Between the screwed collar of a sauce pump and the 0.7 mm steel lid it stands on, a part is needed to spread the collar's clamp and palm presses of 100 N over the sheet. From the lid's top face, on the pump's axis, the 33 mm neck of the pump's barrel rises through the part, three 4 mm round keys stand 1.3 mm high at a radius of 16.5 mm and at 75°, 105° and 270°, and the collar's foot, a ring from 33.4 to 36.8 mm across with grips out to 38.8 mm, bears 3.5 mm up. The lid is flat over a width of 66 mm and is held up by a rim whose long sides are 65 mm apart, centred on the axis; the part is washed daily, and 50,000 are made a year.

The sheet bends least if the load arrives close to the rim, so the disc is 59 mm across and ends 3 mm short of it on each side.

It is a polypropylene moulding with a straight pull and a flat underside. The hub, 39 mm across and 3.5 mm high, carries the collar's 36.8 mm foot. Outside the hub the disc is only 1.8 mm thick, and six ribs, 2 mm wide, stiffen it out to 52 mm. They slope down from 3.4 to 2.4 mm above the lid.

The hole is 33.5 mm, which clears the neck by 0.25 mm a side. Three pockets underneath, 4.4 mm across and 1.7 mm deep, clear the keys, so the washer lies flat on the lid and can't turn with the collar.

The model, in CadQuery:

```python
"""Washer. Spreads the collar's clamp over the lid."""

from math import cos, radians, sin
import cadquery as cq

DRAFT = 1
ROOT_R = 0.5
LID_T, LID_HOLE_D = 0.7, 33.5
KEY_ANGLES, KEY_D, KEY_H, KEY_PLAY = (75, 105, 270), 4, 2, 0.4  # the barrel fits the lid one way only and can't turn
WASHER_D, WASHER_T, HUB_D, HUB_H, WASHER_EDGE_R = 59, 1.8, 39, 3.5, 0.6
RIBS = 6
RIB_W = 2
RIB_START = 15
WASHER_RIB_D = 52
RIB_ROOT_H = 3.4
RIB_TIP_H = 2.4
PILOT_D = 33


def fin(thickness, *points):
    """A flat rib with an outline of (x, z)."""
    return cq.Workplane("XZ").polyline(points).close().extrude(thickness / 2, both=True)


def key_places():
    return [(PILOT_D / 2 * cos(radians(angle)), PILOT_D / 2 * sin(radians(angle))) for angle in KEY_ANGLES]


def key_pockets():
    return (
        cq.Workplane("XY")
        .pushPoints(key_places())
        .circle((KEY_D + KEY_PLAY) / 2)
        .extrude(KEY_H - LID_T + KEY_PLAY)
    )


root = HUB_D / 2 - WASHER_EDGE_R
hub = cq.Workplane("XY").circle(HUB_D / 2).extrude(HUB_H).faces(">Z").edges().fillet(WASHER_EDGE_R)
hub_foot = cq.selectors.BoxSelector(
    (-HUB_D / 2 - 1, -HUB_D / 2 - 1, WASHER_T - 0.1),
    (HUB_D / 2 + 1, HUB_D / 2 + 1, WASHER_T + 0.1),
    boundingbox=True,
)
washer = (
    cq.Workplane("XY")
    .circle(WASHER_D / 2)
    .extrude(WASHER_T)
    .faces(">Z")
    .edges()
    .fillet(WASHER_EDGE_R)
    .union(hub)
    .edges(hub_foot)
    .fillet(ROOT_R)
    .cut(cq.Workplane("XY").circle(LID_HOLE_D / 2).extrude(HUB_H, taper=-DRAFT))
)
# pockets over the barrel's keys
washer = washer.cut(key_pockets())

rib = fin(RIB_W, (root, WASHER_T), (WASHER_RIB_D / 2, WASHER_T),
          (WASHER_RIB_D / 2, RIB_TIP_H), (root, RIB_ROOT_H))
for i in range(RIBS):
    washer = washer.union(rib.rotate((0, 0, 0), (0, 0, 1), RIB_START + i * 360 / RIBS))

result = washer
```
